Any fault in either pole of a 400 V breaker must turn one insulating bar, which frees the latch. Sizes in mm are from its axis; x is from midway between the poles, and the contacts lie ahead.

- Bearings: a 3.15 hole at x −22.1 to −20.9, a 4.6 fork at −4.1, and 4.7 bores at the middle and the right end. The end wall is at x 22.8.
- At each pole (x ±12.5) a screw pushes ahead, 18.5 up, starting 8.9 behind. Two hammers, 4.8 to 6.3 either side of the pole's middle, push 15 up.
- A button's 3.1 stem at x 10.5 presses down 5.8 ahead, with under 15 N, for 1.0 of travel. The latch frees at 5.3°.
- The bar carries an upright steel catch, 5.4 × 0.8, over the axis at x −12.5.
- A spring leg presses down 3.5 behind, 2.3 up, at x −16.1. The bar then rests under a 3 mm pin 7 ahead and 5 up.
- 200,000 a year.

Two screws, four hammers and a button all have to turn the same bar, and it must not join the poles electrically. It is injection moulded in one piece from flame-retardant PBT with 30% glass.

The shaft is 4.4 mm, stepped to 3 mm at the left end for the small bearing. At each pole stands a paddle 14 mm wide and 20.5 mm high, so the screw and both hammers strike the same face. The left paddle is open below 14 mm, around the catch.

The button's lever is 5 × 2.4 mm. Pressed 5.8 mm from the axis, 1.0 mm of travel turns the bar about 10°, against the 5.3° needed. At 15 N the lever's root sees 15 × 3.6 / 4.8 mm³ = 11 MPa.

The catch is riveted to a post, and a 1.2 mm key keeps it square on its single rivet. A shelf behind the shaft takes the spring's leg. A finger ahead of it comes to rest under the latch's pin, which sets the catch's position directly from the latch.

The model, in CadQuery:

```python
"""Trip bar. About its axis, latched. Screws and hammers push its paddles ahead (+Y); the button presses its lever."""

import cadquery as cq

PITCH = 25
DRAFT = 0.5
POLES = LEFT, RIGHT = -PITCH / 2, PITCH / 2
BAY_X = 10.4
BUTTON_X = 10.5
BUTTON_U = -20.2
LATCH = cq.Vector(-19, 38)
TRIP_BAR = cq.Vector(-26, 33)
STEEL_T = 1.2
PIN_D = 3
FRAME_X = 9.6
NOSE_H = 45
CATCH_T = 0.8
CATCH_W = 5.4
CATCH_KEY = 1.2
CATCH_H = NOSE_H - TRIP_BAR.y - 0.05
RIVET_H = 6.5
SHAFT_D, PADDLE_T, PADDLE_U, PADDLE_X, PADDLE_H, LEVER_T = 4.4, 1.8, -6.4, (4.6, 7), (14, 20.5), 2.4


def side(corners, x0, x1):
    """A side view (u, h), extruded across."""
    return cq.Workplane("YZ", origin=(x0, 0, 0)).polyline(corners).close().extrude(x1 - x0)


def block(xs, us, h0, h1):
    return (
        cq.Workplane("XY", origin=(sum(xs) / 2, sum(us) / 2, h0))
        .rect(xs[1] - xs[0], us[1] - us[0])
        .extrude(h1 - h0)
    )


def rod(d, x0, x1):
    """A cylinder across, about the bar's axis."""
    return cq.Workplane("YZ", origin=(x0, 0, 0)).circle(d / 2).extrude(x1 - x0)


def about(middle, half):
    return middle - half, middle + half


PADDLE_FACE = [(0, 0), (0, SHAFT_D / 2), (PADDLE_U, PADDLE_H[0] - 2), (PADDLE_U, PADDLE_H[1])]
PADDLE = PADDLE_FACE + [(u - PADDLE_T, h) for u, h in reversed(PADDLE_FACE)]

rest = LATCH - TRIP_BAR

paddles = side(PADDLE, *about(LEFT, PADDLE_X[1])).union(side(PADDLE, *about(RIGHT, PADDLE_X[1])))
part = (
    paddles.cut(block(about(LEFT, PADDLE_X[0]), (-10, 0), 0, PADDLE_H[0]))
    .union(rod(SHAFT_D, LEFT - FRAME_X + STEEL_T + 0.2, RIGHT + BAY_X - 0.3))
    .union(rod(PIN_D, LEFT - FRAME_X, LEFT))
)

# shelf for the catch and the spring's leg
shelf = [(0, 0), (0, SHAFT_D / 2), (-4.2, SHAFT_D / 2 - 0.05), (-4.2, 0.5)]
part = part.union(side(shelf, *about(LEFT, PADDLE_X[0])))

# post for the catch, with a key that keeps it square on its one rivet
part = part.union(block(about(LEFT, CATCH_W / 2), (CATCH_T / 2, SHAFT_D / 2), 0, CATCH_H - 1.4))
part = part.union(block(about(LEFT, CATCH_KEY / 2), (-CATCH_T / 2, 1.5), CATCH_H - 2.4, CATCH_H - 0.05))

# finger that rests under the latch's pin
finger = (
    cq.Workplane("ZX", origin=(LEFT + sum(PADDLE_X) / 2 - 0.1, -1, rest.y - PIN_D / 2 - 0.95))
    .rect(2, 1.8)
    .extrude(rest.x + 2, taper=DRAFT)
)
part = part.union(finger)

# rivet hole
part = part.cut(cq.Workplane("ZX", origin=(LEFT, 0, RIVET_H)).circle(1.05).extrude(SHAFT_D))

# lever
lever = (
    cq.Workplane("ZX", origin=(BUTTON_X, 0, 0))
    .rect(LEVER_T, 5)
    .extrude(BUTTON_U - TRIP_BAR.x + 2.2, taper=DRAFT)
)

result = part.union(lever)
```
